Rear half of a V-0 current transformer case, 50,000 yearly. Millimetres from the window's axis; depth from the mid-case seam.

- Window: 40 x 10 bar, either way, or 30 cable; 660 V, 10 creepage to the coil.
- Coil: 50.8 bore, 68.5 outside, 16.5 deep, plus 1.3 of foam.
- Front half: tunnel collar 12 long, 1.3 to 2.6 outside the window; side lips 1 x 2, 56.5 long, from 35.3 out; sockets 6.8 x 5.5 deep at ±32.25, ±35.25, with 2.9 thread-forming screws reaching 2 deep.
- Terminals at ±21, 2 N m: leg to 5.75 deep, 10 wide above height 41.65, 8 from there down to 40.25, 5.4 below, hook top 37.95. Nut 8 square. Clamp plate 12.4 wide, down to 41.75.
- Cover: 58 x 32 at height 43.25, inside 29.6 deep; its boss rests at 46.25. M3 nut's top 44.05.
- Foot slots 11 x 3 at ±21.5, -37.2.
- Label 18 x 10.5 at -30.7.

Everything here can be reached from the seam or the outer face, so the shell is injection moulded in flame-retardant polycarbonate, drawn along the window without slides. Draft is mostly 0.5 degrees and the main walls are 2.2 mm.

The tunnel is rebated to a 1.1 mm sleeve for the front half's collar. Creepage through the joint is then 1.1 + 12 + 1.1 = 14.2 mm, where a butt joint would give only the wall's 2.6 mm.

Four bosses, 6.4 mm across, enter the front sockets. Their 2.5 mm pilots give the screws 5.5 + 2 = 7.5 mm of hold. Wells from the rear keep these corners from becoming solid lumps.

The terminal's T-slot opens wide at the seam and closes to 0.05 mm a side at the leg, so it is easy to enter yet limits turning. Its ledge carries the nut, and 2.2 mm of wall lies over the hook. A raised block locates the cover and houses the M3 nut, which a rib stops at the right depth.

CAD program (CadQuery, mm):

```python
"""Rear shell."""

import cadquery as cq
from math import radians, tan

WIDTH, HEIGHT, DEPTH = 75, 80.5, 40
FACE, TOP = DEPTH / 2, HEIGHT / 2
CORNER_R, EDGE_R = 2.5, 0.8
DRAFT = 0.5
WALL, INNER_WALL, ROOT_R = 2.2, 1.5, 0.6
PLAY, NUT_PLAY = 0.2, 0.1  # a side, between mouldings and what they hold
LIP, LIP_H = 1, 2
SLEEVE_T, COLLAR_T, COLLAR_H = 1.1, 1.3, 12
TUNNEL_WALL = SLEEVE_T + PLAY + COLLAR_T
BAR_SLOT, BAR_STEP, CABLE_D = (43, 12.5), (32, 14), 32  # CT window for a bar 40 x 10, flat or upright
WELL_D, WELL_PITCH = 7, (64.5, 70.5)
WELL_FLOOR, BOSS_D, BOSS_H, PILOT_D, LEAD_IN = 2, 6.4, 5.5, 2.5, 0.3
FOOT_SLOT, FOOT_X, FOOT_Y = (11, 3), 21.5, -37.2
PLATFORM, PLATFORM_H = (58, 32), 3
BLOCK, BLOCK_H = (27, 29), 3
DECK = TOP + PLATFORM_H
LABEL_R = 0.6
RECESS = 0.3
RECESS_PLAY = 0.25
PRIMARY_LABEL, LABEL_Y = (18, 10.5), 30.7
M3_CLEAR = 3.4
NUT_AF, NUT_AC, NUT_H = 5.5, 6.4, 2.4  # ISO 4032 M3
NUT_TOP = DECK + BLOCK_H - WALL
SQUARE_AF = 8
CORE_BORE = 55.5
TERMINAL_X = 21
TERMINAL_W = 10
TERMINAL_L = 11.5
SHOULDER = -1.6
SEAT = -PLATFORM_H
TAG_W = 5.4
EYE_Z = -10.5
POCKET_PLAY, POCKET_DRAFT = 0.25, 2  # at the mouth; the pocket closes to 0.05 on the legs
PLATE_T = 1
PLATE_W = TERMINAL_W + 2 * (PLAY + PLATE_T)
RIB_T = 1.2
SLOPE = tan(radians(DRAFT))
TEE = [(SQUARE_AF, SHOULDER, SEAT), (TAG_W, SEAT, EYE_Z)]  # what of a terminal's leg and nut lies in the shells' T-slots


def rounded(long, wide, radius):
    return cq.Sketch().rect(long, wide).vertices().fillet(radius)


def at_wells(cone):
    return cq.Workplane().rarray(*WELL_PITCH, 2, 2).eachpoint(lambda place: cone.moved(place))


def tunnel(grow=0):
    """The window from the seam to the face, widening by the draft."""
    face = cq.Workplane(origin=(0, 0, FACE))
    bore = cq.Workplane()
    for long, wide in (BAR_SLOT, BAR_STEP):
        for x, y in ((long, wide), (wide, long)):
            if grow:
                bar = rounded(x + 2 * grow, y + 2 * grow, grow + FACE * SLOPE)
            else:
                bar = cq.Sketch().rect(x, y)
            bore = bore.union(face.placeSketch(bar).extrude(-FACE, taper=DRAFT))
    radius = CABLE_D / 2 + grow
    return bore.union(cq.Workplane(obj=cq.Solid.makeCone(radius - FACE * SLOPE, radius, FACE)))


def chamber():
    # The coil's room at the seam, inside walls, corner bosses and foot pockets
    return (
        cq.Sketch()
        .rect(WIDTH - 2 * WALL, HEIGHT - 2 * WALL)
        .rarray(*WELL_PITCH, 2, 2)
        .circle(WELL_D / 2 + INNER_WALL, mode="s")
        .reset()
        .push([(FOOT_X, FOOT_Y), (-FOOT_X, FOOT_Y)])
        .rect(*(size + 2 * INNER_WALL for size in FOOT_SLOT), mode="s")
        .reset()
        .clean()
        .vertices()
        .fillet(WALL / 2)
    )


def lap(thick, run_on=0):
    # The lapped seam along both side walls
    x = (WIDTH - 2 * WALL + thick - run_on) / 2
    return (
        cq.Workplane()
        .pushPoints([(-x, 0), (x, 0)])
        .rect(thick + run_on, WELL_PITCH[1] - 2 * (WELL_D - run_on))
    )


def steps(rows, grow=0):
    """Rectangles one under the other, each given by its width, top and bottom."""
    stepped = cq.Sketch()
    for wide, top, bottom in rows:
        stepped = (
            stepped.push([(0, (top + bottom) / 2)])
            .rect(wide + 2 * grow, top - bottom + 2 * grow)
            .reset()
        )
    return stepped.clean()


def shell_outside():
    """A shell before it is hollowed: the seam is z = 0, the face looks up."""
    face = cq.Workplane(origin=(0, 0, FACE))
    body = (
        cq.Workplane()
        .placeSketch(rounded(WIDTH, HEIGHT, CORNER_R))
        .extrude(FACE, taper=DRAFT)
        .faces(">Z")
        .edges()
        .fillet(EDGE_R)
    )
    # Terminal platform, and the block between the terminals that locates the cover
    for (long, deep), top in ((PLATFORM, DECK), (BLOCK, DECK + BLOCK_H)):
        high = top - TOP + WALL
        body = body.union(
            cq.Workplane(origin=(0, top - high / 2, 0)).rect(long, high).extrude(deep / 2, taper=DRAFT)
        )
    body = body.cut(tunnel())
    # Corner wells for the case screws, and slots for push-in feet
    well_h = FACE - WELL_FLOOR
    body = body.cut(
        at_wells(cq.Solid.makeCone(WELL_D / 2 - well_h * SLOPE, WELL_D / 2, well_h, cq.Vector(0, 0, WELL_FLOOR)))
    )
    body = body.cut(
        face.pushPoints([(FOOT_X, FOOT_Y), (-FOOT_X, FOOT_Y)])
        .rect(*FOOT_SLOT)
        .extrude(WELL_FLOOR - FACE, taper=DRAFT)
    )
    # Label recess
    label = rounded(*(size + 2 * RECESS_PLAY for size in PRIMARY_LABEL), LABEL_R + RECESS_PLAY)
    return body.cut(cq.Workplane(origin=(0, -LABEL_Y, FACE)).placeSketch(label).extrude(-RECESS))


def hollow_shell():
    # What both shells have inside
    reach = PLATFORM_H + WALL
    nut_slot = (NUT_AF + 2 * NUT_PLAY, NUT_H + 2 * PLAY)
    room = (
        cq.Workplane()
        .placeSketch(chamber())
        .extrude(FACE - WALL, taper=DRAFT)
        .faces(">Z")
        .edges()
        .fillet(ROOT_R)
        .cut(tunnel(TUNNEL_WALL))
    )
    shell = shell_outside().cut(room)
    # Under the deck: a T-slot with a tapered mouth holds each terminal and its nut, below a recess for the plate
    for x in (-TERMINAL_X, TERMINAL_X):
        deck = cq.Workplane(origin=(x, DECK, 0))
        for play, deep, taper in (
            (NUT_PLAY, PLATFORM[1] / 2 - WALL, DRAFT),
            (POCKET_PLAY, TERMINAL_L / 2, POCKET_DRAFT),
        ):
            shell = shell.cut(deck.placeSketch(steps(TEE, play)).extrude(deep, taper=taper))
        shell = shell.cut(
            cq.Workplane(origin=(x, DECK, 0))
            .rect(PLATE_W + 2 * POCKET_PLAY, 2 * (PLAY - SHOULDER))
            .extrude((TERMINAL_L + NUT_PLAY) / 2, taper=DRAFT)
        )
    # Under the block: a channel with a stop rib holds the cover nut
    channel = (
        steps([(BLOCK[0] - 2 * WALL, 0, -BLOCK_H), (BLOCK[0], -BLOCK_H, -BLOCK_H - reach)])
        .push([(0, -(nut_slot[1] + INNER_WALL) / 2)])
        .rect(nut_slot[0] + 2 * INNER_WALL, nut_slot[1] + INNER_WALL, mode="s")
        .reset()
        .push([(0, -nut_slot[1] / 2)])
        .rect(*nut_slot)
        .reset()
    )
    shell = shell.cut(
        cq.Workplane(origin=(0, NUT_TOP, 0)).placeSketch(channel).extrude(BLOCK[1] / 2 - WALL, taper=DRAFT)
    )
    shell = shell.union(
        cq.Workplane(origin=(0, NUT_TOP - nut_slot[1] / 2, BLOCK[1] / 2 - WALL))
        .rect(RIB_T, nut_slot[1] + INNER_WALL)
        .extrude(NUT_AC / 2 + NUT_PLAY + WALL - BLOCK[1] / 2, taper=DRAFT)
    )
    # Half of the sealing screw's hole
    return shell.cut(
        cq.Workplane("XZ", origin=(0, NUT_TOP, 0)).circle(M3_CLEAR / 2).extrude(reach, both=True)
    )


# The tunnel is rebated for the collar, and four bosses reach into the front shell to take the screws
rebate = cq.Workplane().circle(CORE_BORE / 2).extrude(COLLAR_H + PLAY).cut(tunnel(SLEEVE_T))
boss = cq.Solid.makeCone(BOSS_D / 2 - BOSS_H * SLOPE, BOSS_D / 2, BOSS_H, cq.Vector(0, 0, -BOSS_H))
pilot = cq.Solid.makeCone(PILOT_D / 2, PILOT_D / 2 - FACE * SLOPE, FACE, cq.Vector(0, 0, -BOSS_H))
shell = (
    hollow_shell()
    .cut(rebate)
    .cut(lap(LIP + PLAY, run_on=PLAY).extrude(LIP_H + PLAY))
    .union(at_wells(boss))
    .cut(at_wells(pilot))
    .faces("<Z")
    .edges()
    .chamfer(LEAD_IN)
)

result = shell
```
